Between the first two elements of a camera lens the air gap on the axis is only 0.2 mm, and a ring at their edges has to hold it. Take as datum the step in the barrel where its bore grows from 23.5 mm to 27 mm: the second element, 23.45 mm across, shows a convex 18.1 mm radius with its vertex 4.0 mm in front of the step, and the front element, 26.95 mm across, has a flat rear land outside 25.2 mm diameter, 3.31 mm in front. A retainer clamps the stack with about 15 N, light passing through must not glint off the ring, temperatures run from -20 to 40 °C, and 20,000 are needed a year.

The ring's length between two glass contacts sets the 0.2 mm gap, so both contact faces belong to one turned piece. It is 6061 aluminium, black anodised to keep the bore from glinting.

At the rear, a narrow land between 23.0 and 22.5 mm diameter is cut to the slope of the 18.1 mm radius. At the front, a flat face bears on the front element's land.

The outside is stepped like the barrel. The 26.95 mm part centres the ring over 3 mm of the larger bore, and a 23.45 mm nose reaches down to the second element. The ring's own step stays 0.3 mm clear of the barrel's. If it touched, the clamping force would go into the barrel and leave the second element loose.

The bore opens as a cone from 22.5 to 25 mm, keeping metal away from the light.

The model, in CadQuery:

```python
"""Front spacer, front side up.

The solid's origin is the middle of its rear face, 0.12 mm behind the barrel's step.
The heights in the code are counted from further back and put that step at 38.8.
"""

from math import sqrt
import cadquery as cq

PLAY = 0.05
FRONT_D, MIDDLE_D = 27, 23.5
GLASS = {1: (FRONT_D, (46.8, 30, None), (43, 90, 25.2)),  # n 1.773
         2: (MIDDLE_D, (42.8, 18.1, None), (38.9, 38, 21.8))}  # n 1.773
Z_FRONT_STEP = 38.8


def glass_z(number, side, d):
    """Height of an element's front (1) or rear (2) face at diameter d."""
    vertex, radius, land = GLASS[number][side]
    return vertex - radius * (1 - sqrt(1 - (min(d, land or d) / 2 / radius) ** 2))


FRONT_FIT = FRONT_D - PLAY
MIDDLE_FIT = MIDDLE_D - PLAY

rear = glass_z(2, 1, MIDDLE_D - 0.5)
seat = glass_z(2, 1, MIDDLE_D - 1)
front = glass_z(1, 2, FRONT_D)

FRONT_SPACER = [
    (MIDDLE_FIT, rear),
    (MIDDLE_FIT, Z_FRONT_STEP + 0.3),
    (FRONT_FIT, Z_FRONT_STEP + 0.3),
    (FRONT_FIT, front),
    (FRONT_D - 2, front),
    (MIDDLE_D - 1, seat + 0.4),
    (MIDDLE_D - 1, seat),
    (MIDDLE_D - 0.5, rear),
]

result = (
    cq.Workplane("XZ")
    .polyline([(d / 2, z - rear) for d, z in FRONT_SPACER])
    .close()
    .revolve(360, (0, 0), (0, 1))
)
```
